Each door on the head of a bench machine is held shut by a magnet on the frame. The polyurethane door needs something for the magnet to hold, which also stops the door in its closed position.

- The magnet is a ferrite pot, 29 mm across, rated at 40 N on a full steel plate. Its face has a 9 mm hole in the middle; its steel rim begins at 25 mm diameter.
- With the door shut, the end of a boss in the door lies 2.5 mm from the magnet's face, on the same axis. The boss is 15 mm across and has an M4 threaded insert, 8 mm long.
- Nothing may stand proud of the face that meets the magnet.
- Technicians open the doors by hand, without tools.
- Indoor use, clean and dry, with occasional alcohol wiping.
- Quantity: 400 a year, two in each machine.

A magnet holds only magnetic metal, so this is a disc of free-cutting steel, turned from bar and zinc plated against rust.

Its thickness is the 2.5 mm between boss and magnet, so the door stops where it should. The diameter is 15 mm, like the end of the boss, which supports it fully.

An M4 countersunk screw holds it in the door's insert. The countersink is 9 mm wide and 2.2 mm deep, so the head lies flush and the disc still has 0.3 mm of straight hole beneath the cone.

The disc doesn't reach the pot's steel rim, which begins at 25 mm diameter. The magnet's circuit therefore stays partly open, and the pull is well below the rated 40 N. That suits a light door opened by hand, but the actual holding force has to be tested.

CAD program (FreeCAD, mm):

```python
"""Striker."""

import FreeCAD as App
import Part
from FreeCAD import Vector

CLEAR = {2: 2.4, 2.5: 2.9, 3: 3.4, 4: 4.5, 5: 5.5, 6: 6.6, 8: 9}  # ISO 273, medium
STRIKER_T = 2.5


def countersink(d, point, depth):
    """A 90 degree countersunk hole, down from point."""
    r, head_r = CLEAR[d] / 2, 1.12 * d
    head_h = head_r - r
    hole = Part.makeCylinder(r, depth, point - Vector(0, 0, depth))
    head = Part.makeCone(r, head_r, head_h, point - Vector(0, 0, head_h))
    return hole.fuse(head)


def make_striker():
    disc = Part.makeCylinder(15 / 2, STRIKER_T)
    return disc.cut(countersink(4, Vector(0, 0, STRIKER_T), STRIKER_T)).removeSplitter()


result = make_striker()
Part.show(result)
```
